- This jaw carries a gripping pad at one end and is hinged at two other points, so that it swings as a pair of tongs opens and closes.
- Three 5.49 mm steel screws lie along a straight line, measured from the pad's screw:
  - 0: clamps the pad's mounting block against one face
  - 67.5 mm: the opposite jaw turns on this screw
  - 120 mm: the tong that drives this jaw turns on this screw
- All three screws enter from the same side and must stay fast in this jaw.
- The neighbours that turn lie 0.1 mm from its face.
- Worst load: 15 N across the jaw at the pad, when the tongs open against an obstacle.
- Need: 10,000 a year, within a family of 150,000 straight members with holes every 7.5 mm.
- Used indoors and rebuilt by pupils with a screwdriver.

The jaw has to be the nut for three screws. Its ABS holes have six teeth that close to 4.7 mm, and a 5.49 mm screw cuts a thread about 0.4 mm deep in them. No hole is reamed: the neighbours turn, and this strip holds.

The screw spacings are multiples of 7.5 mm, so the jaw comes from the family's injection mould with a stop after 17 holes. It is 131 mm long, with half a hole at the end next to the driving tong. The unused holes let pupils change the leverage.

The section is 10 × 4.5 mm. At the crossing screw, 15 N × 67.5 mm over 63 mm³ gives 16 MPa, well under ABS's yield of about 40 MPa. The teeth will wear if the screws are driven in many times. A fresh hole is one pitch away, but a screw moved there is 7.5 mm off its spacing, and the three can't move together, since the hole after the 17th is cut in half. A worn jaw must therefore be replaced.

The model, in FreeCAD:

```python
"""Lower jaw strip."""

import math

import FreeCAD as App
import Part
from FreeCAD import Vector

PITCH = 7.5
HOLE_D = 5.2
TEETH, TOOTH_W, TOOTH_TIP_D = 6, 1.3, 4.7  # the teeth are crush ribs, 0.2 tight on a dowel
LEAD_IN_D = 5.8
LEAD_IN = 0.7
DRAFT, PIN_DRAFT = 1, 0.55  # degrees
STRIP_HOLES, STRIP_W, STRIP_T = 40, 10, 4.5
JAW_HOLES = 17


def slope(length, angle=PIN_DRAFT):
    return length * math.tan(math.radians(angle))


def toothed_hole(depth):
    """The room of one toothed hole, centred on the origin: six teeth between grooves, and a lead-in at each mouth."""
    root, tip, mouth = HOLE_D / 2, TOOTH_TIP_D / 2, LEAD_IN_D / 2
    origin, axis = Vector(0, 0, 0), Vector(0, 0, 1)
    bottom, top = Vector(0, 0, -depth / 2), Vector(0, 0, depth / 2)

    grooves = Part.makeCylinder(root - slope(depth / 2), depth, bottom)
    grooves = grooves.rotated(origin, axis, 180 / TEETH)  # the seam falls inside a tooth
    tooth = Part.makeBox(root, TOOTH_W, depth, Vector(root / 2, -TOOTH_W / 2, -depth / 2))
    teeth = [tooth.rotated(origin, axis, (i + 0.5) * 360 / TEETH) for i in range(TEETH)]
    grooves = grooves.cut(teeth)

    return grooves.multiFuse([
        Part.makeCylinder(tip, depth, bottom),
        Part.makeCone(mouth, mouth - LEAD_IN, LEAD_IN, bottom),
        Part.makeCone(mouth, mouth - LEAD_IN, LEAD_IN, top, Vector(0, 0, -1)),
    ]).removeSplitter()


def strip_outline(z):
    """The strip's outline at height z, drafted inwards from the middle plane."""
    inset = slope(abs(z), DRAFT)
    x0, x1 = -PITCH / 2 + inset, (STRIP_HOLES - 0.5) * PITCH - inset
    y = STRIP_W / 2 - inset
    return Part.makePolygon([Vector(x0, -y, z), Vector(x1, -y, z), Vector(x1, y, z),
                             Vector(x0, y, z), Vector(x0, -y, z)])


def make_strip(holes):
    """Along +x, with hole 0 at the origin, cut off through the middle of the hole after the last."""
    strip = Part.makeLoft([strip_outline(z) for z in (-STRIP_T / 2, 0, STRIP_T / 2)], True, True)
    strip = strip.cut(Part.makeBox(STRIP_HOLES * PITCH, 2 * STRIP_W, 2 * STRIP_T,
                                   Vector(holes * PITCH, -STRIP_W, -STRIP_T)))
    hole = toothed_hole(STRIP_T)
    return strip.cut([hole.translated(Vector(k * PITCH, 0, 0)) for k in range(holes + 1)])


result = make_strip(JAW_HOLES)
Part.show(result)
```
